This is the lid of a gimbal motor. It covers the encoder and presses the motor's end shield onto its seat.

Datum: the shield's rim, an annulus from 42 to 46.1 mm across, on which your part must press. The housing round it is 50 mm outside, has an M47 x 0.75 internal thread and ends 4 mm above the datum. Inside, the shield's hub is 42 mm across, and leads reach 7.1 mm high.

One of the three motors in each gimbal carries a slip ring on top: a 12.4 mm spigot that centres it in the lid, a 5 mm rotor that passes through, and a 24 mm flange with three M2 screws on a 9 mm radius. The other two take a plain plug with the same flange and a 12.4 mm spigot. Make one lid for all. Bearing preload and jolts push on it with 65 N. 1,500 a year.

To press the shield, the lid must touch it before it touches the housing. I put the flange's underside 4.2 mm above the pressing edge; the housing ends at 4 mm, so a 0.2 mm gap remains and all the thread's pull reaches the shield.

It is turned from 6061 bar, spigot and recess first, then the outer face. The M47 x 0.75 thread is 3 mm long with a relief groove behind it, ample for 65 N. A 43.2 mm recess clears the shield's hub and is 7.5 mm deep, just above the leads.

The top is 2 mm thick, with a 12.5 mm hole that takes either the slip ring or the plug. All lids get the three M2 holes; on the other two motors the plug's 24 mm flange hides them. That keeps it to one part.

Outside it matches the housing's 50 mm and ends in a chamfer.

The model, in CadQuery:

```python
"""Motor cap."""

import cadquery as cq

HOUSING_D = 50
SLIP_RING_BOLTS = 9

CAP_OUT = [(23.1, 0), (23.5, 0.4), (23.5, 3), (22.9, 3), (22.9, 4.2), (HOUSING_D / 2, 4.2), (HOUSING_D / 2, 8.3), (HOUSING_D / 2 - 1.2, 9.5)]
CAP_IN = [(21.6, 0), (21.6, 7.5), (6.25, 7.5), (6.25, 9.5)]

bolt_holes = cq.Workplane("XY").polarArray(SLIP_RING_BOLTS, 0, 360, 3).circle(1).extrude(10)

cap = (
    cq.Workplane("XZ")
    .polyline(CAP_OUT + CAP_IN[::-1])
    .close()
    .revolve(360, (0, 0, 0), (0, 1, 0))
    .cut(bolt_holes)
)

result = cap
```
